Joins the shaft of a flat outer-rotor motor to the steel ring that carries its magnets. Heights are forward from the stator's front face.
- Shaft: 3.03 mm seat, height 2.2 to 7.7; planet gears turn above 8.2.
- Steel ring: bore 44.7, outside 48 mm, front edge at 2.4; it must run true to the shaft.
- Magnets: 28 equally spaced in the ring, 3.8 mm wide, 2 mm thick, front ends at 0.1. They need locating while their glue sets.
- Stator: 40 mm across; coil ends reach 1.5.
- Behind the disc's centre: the shaft's bearing, whose fixed flange is 8.1 mm across and reaches 1.8, and a wave washer, 4.5 mm across, that presses on the disc from there. An encoder gear's 2 mm arbor, 9.45 mm from the axis, reaches 1.7.
- In front: a carrier plate at 3.5, 32 mm across with a 12 mm bore, and a fixed housing at 4.0.
- Surrounding bore: 50.8 mm.
- Peak torque 0.28 N m, up to 3,200 rpm, warm. Low inertia matters.
- Make 2,000 a year.

Only 2 mm lies between the coil ends and the carrier plate. The disc is 1 mm thick, with 0.7 mm to the coils behind it and 0.3 mm in front. Nearer the shaft, 0.5 mm is left to the arbor's tip and 0.4 mm to the bearing's flange, where the wave washer sits. It is turned from 6061 bar for low inertia, with the shaft's bore and the ring's seat cut in one holding so that the magnets run true.

An 8 mm hub reaches into the carrier plate's bore and uses all 5.5 mm of the shaft's seat. Its 3 mm bore is 0.03 mm tight; I estimate that this still holds over 1 N m when warm.

At the edge, a 44.65 mm seat enters the steel ring, and a lip stops the ring's front edge. The rim continues rearward 1 mm outside the stator. Its end has 28 notches, 3.9 mm wide and 1 mm deep, which space the magnets. Six milled windows lighten the web and leave spokes 3.5 mm wide.

The model, in CadQuery:

```python
"""Rotor disc, about z, with +z forward. z = 0 lies 20.8 mm in front of the stator's front face, so a height in the brief is z + 20.8."""

import cadquery as cq

FRONT_SEAM = -3
SEAM_BREAK = 0.15
RING_SPIGOT = 0.4  # on the housing's front ring, not the magnets' steel ring
HOLE_BREAK = 0.2
OUTPUT_BEARING = (35, 44, 5)  # 6707
GEAR_W = 4
GEAR_SIDE_GAP = 0.2
BEARING_FRONT = FRONT_SEAM - RING_SPIGOT
CAGE_FRONT = BEARING_FRONT - OUTPUT_BEARING[2]
GEAR_FRONT = CAGE_FRONT - GEAR_SIDE_GAP
GEAR_REAR = GEAR_FRONT - GEAR_W
SUN_REAR = GEAR_REAR - 0.5  # keeps the rotor's hub clear of the planets
STATOR_D = 40
STATOR_FRONT = -20.8
COIL_END = 1.5
DISC_GAP = 0.7
AIR_GAP = 0.35
MAGNETS = 28
MAGNET_T = 2
MAGNET_W = 3.8
YOKE_BORE = STATOR_D + 2 * (AIR_GAP + MAGNET_T)
YOKE_D = 48
DISC_T, DISC_LIP, DISC_HUB_D, DISC_RIM_BORE, MAGNET_FRONT = 1, 0.8, 8, 42, -20.7
DISC_REAR = STATOR_FRONT + COIL_END + DISC_GAP
DISC_FRONT = DISC_REAR + DISC_T
COMB_H, COMB_PLAY = 1, 0.1  # notches in the disc's rim space the magnets
WINDOW_R0, WINDOW_R1, DISC_SPOKE_W, DISC_SPOKES, WINDOW_CORNER = 8, 19, 3.5, 6, 2.2
SHAFT_D = 3
GLUE_GAP = 0.05


def section(*corners):
    """The half section of a turned piece as (radius, z), from corners (diameter, z) or (diameter, z, chamfer)."""
    plain = [cq.Vector(corner[0] / 2, corner[1]) for corner in corners]
    points = []
    for k, (corner, at) in enumerate(zip(corners, plain)):
        sides = (plain[k - 1], plain[(k + 1) % len(plain)])
        points += [at + (side - at).normalized() * corner[2] for side in sides] if len(corner) > 2 else [at]
    return [(round(point.x, 4), round(point.y, 4)) for point in points]


def level(z):
    return cq.Workplane("XY", origin=(0, 0, z))


YOKE_FRONT, COMB_REAR = DISC_FRONT - DISC_LIP, MAGNET_FRONT - COMB_H
ROTOR_DISC = section(
    (SHAFT_D, SUN_REAR, SEAM_BREAK), (DISC_HUB_D, SUN_REAR, 1), (DISC_HUB_D, DISC_FRONT), (YOKE_D, DISC_FRONT, HOLE_BREAK), (YOKE_D, YOKE_FRONT),
    (YOKE_BORE - GLUE_GAP, YOKE_FRONT), (YOKE_BORE - GLUE_GAP, COMB_REAR, HOLE_BREAK), (DISC_RIM_BORE, COMB_REAR, HOLE_BREAK), (DISC_RIM_BORE, DISC_REAR), (SHAFT_D, DISC_REAR))


def disc_windows():
    """The windows between the spokes, with the round corners that an end mill leaves."""
    spokes = (
        level(DISC_FRONT)
        .polarArray((WINDOW_R0 + WINDOW_R1) / 2, 0, 360, DISC_SPOKES)
        .rect(WINDOW_R1, DISC_SPOKE_W)
        .extrude(-DISC_T)
    )
    ring = level(DISC_FRONT).circle(WINDOW_R1).circle(WINDOW_R0).extrude(-DISC_T)
    return ring.cut(spokes).edges("|Z").fillet(WINDOW_CORNER)


notches = (
    level(MAGNET_FRONT)
    .polarArray(DISC_RIM_BORE / 2, 0, 360, MAGNETS)
    .rect(2 * MAGNET_T, MAGNET_W + COMB_PLAY)
    .extrude(-COMB_H)
)

disc = (
    cq.Workplane("XZ")
    .polyline(ROTOR_DISC)
    .close()
    .revolve(360, (0, 0), (0, 1))
    .cut(disc_windows())
    .cut(notches)
)

result = disc
```
